- One of two parallel cheeks that hold a ball foot under a quadcopter's arm.
- Datum: on the arm's axis, straight above the foot, u outward. The arm is a 10 mm square tube that ends at u = 18.
- The cheek lies on the tube's side. M3 bolts cross at u = ±14, at the tube's mid-height.
- The foot, 15 mm across and flattened to 10 mm between the cheeks, sits on an M3 bolt 38.5 mm below the datum.
- A hard landing at three times the laden weight of 1.3 kg, on two feet, puts 10 N on each cheek. Feet also scrape sideways.
- Schools will break and replace these: 1,600 a year, one kind for every position.

A flat cheek with plain holes fits on either side of any arm, so one kind is enough. It is routed from 2 mm polycarbonate, which gives in a bad landing before it breaks.

A bar 9.5 mm deep lies along the tube and takes both bolts. Its outer end is flush with the tube's. From there the outer edge curves in and then slopes at 30° from the vertical to a tip of 4.5 mm radius round the foot's bolt. The inner edge drops straight and joins the bar in a 14 mm radius.

A window between the two edges saves weight and leaves two struts that spread toward the bar, so a sideways scrape becomes push in one and pull in the other. The inner strut is 5.3 mm wide at its narrowest, near the bar, where its middle lies 4.4 mm beside the foot's bolt. Even if it took the whole landing load, the stress would be 10 / (5.3 × 2) + 10 × 4.4 / (2 × 5.3² / 6) = 6 MPa.

CAD program (CadQuery, mm):

```python
"""Leg plate."""

from math import radians, tan
import cadquery as cq

M3_CLEAR = 3.4
INSIDE_R = 1.5  # least inside corner of a routed plate
TUBE_Z = 46
PLATE = 2
LEG_BOLT_PITCH = 28
FOOT_D = 15
LEG_DROP = TUBE_Z - FOOT_D / 2
LEG_IN, LEG_OUT, LEG_TOP, LEG_BAR = -21, 18, 4, -5.5
LEG_TIP_R, LEG_FLANK = 4.5, 30
LEG_WINDOW = ((-4.5, LEG_BAR, INSIDE_R), (12, LEG_BAR, INSIDE_R), (10.5, -16, 25), (2, -30, INSIDE_R), (2, -16, 20))


def rounded(corners):
    """A sketch of a polygon given as x, y and corner radius."""
    points = [corner[:2] for corner in corners]
    shape = cq.Sketch().polygon(points + points[:1])
    for x, y, radius in corners:
        if radius:
            shape = shape.reset().vertices(cq.selectors.NearestToPointSelector((x, y, 0))).fillet(radius)
    return shape.reset()


apex = -LEG_DROP - LEG_TIP_R / tan(radians(LEG_FLANK / 2))
knee = apex + (LEG_OUT + LEG_TIP_R) / tan(radians(LEG_FLANK))
plan = rounded(((LEG_IN, LEG_TOP, 2), (LEG_IN, LEG_BAR, 1), (-LEG_TIP_R, LEG_BAR, 14), (-LEG_TIP_R, apex, LEG_TIP_R),
                (LEG_OUT, knee, 50), (LEG_OUT, LEG_TOP, 3)))
window = cq.Workplane("XY").placeSketch(rounded(LEG_WINDOW)).extrude(PLATE)
leg = (
    cq.Workplane("XY")
    .placeSketch(plan)
    .extrude(PLATE)
    .cut(window)
    .pushPoints([(-LEG_BOLT_PITCH / 2, 0), (LEG_BOLT_PITCH / 2, 0), (0, -LEG_DROP)])
    .circle(M3_CLEAR / 2)
    .cutBlind(PLATE)
)

result = leg
```
